Through the turret door of a punch press the operator watches the tools, and a pane on the door's outer face closes the opening. The opening is 426 mm wide and 393 mm high with 8 mm corners, in flat painted sheet steel; from its edges, the door ends 40 mm to the front and 55 mm below, in folds of 4 mm outside radius, and a handle begins 124 mm above. A separate 6 mm shield behind the opening stops anything thrown from inside, so this pane only has to bear wiping, knocks and the door being slammed, in a workshop with oil about. Two doors per machine call for 120 panes a year.

Since the shield behind takes any thrown piece, this pane can be thin. I chose 3 mm polycarbonate, tinted dark, which does not shatter when something knocks against it. A router cuts it from flat sheet, so 120 a year need no mould.

The pane measures 484 x 433 mm and lies on the door's skin. It overlaps the opening by 20 mm above, below and at the rear, and by 38 mm at the front, where it ends 2 mm inside the door's edge. Its last 2 mm there lie over the rounding of the door's fold, up to 0.5 mm clear of the steel, and the glue must fill that gap.

That border gives about 420 cm² for the bond, for a pane of 0.75 kg (48.4 × 43.3 × 0.3 cm × 1.2 g/cm³). Glue all round also keeps oil out, and the pane needs no holes from which cracks could start. The corners have a 2 mm radius.

The model, in OpenSCAD:

```openscad
// Door window. x = 0 is the door's front edge, y = 0 the opening's middle height, z = 0 the door's outer face.

$fn = 96;

WINDOW_Z0 = 1017;
WINDOW_Z1 = 1450;
DOOR_WINDOW_X = 985;
PANE_T = 3;
DOOR_XS = [499, 1334, 1967, 2596];  // left edges: turret door, two service doors, rear panel

module oblong(u0, u1, v0, v1, r = 0) {
    offset(r = r)
        offset(delta = -r)
            translate([u0, v0])
                square([u1 - u0, v1 - v0]);
}

half = (WINDOW_Z1 - WINDOW_Z0) / 2;

linear_extrude(height = PANE_T)
    oblong(2, DOOR_WINDOW_X - DOOR_XS[0], -half, half, 2);
```
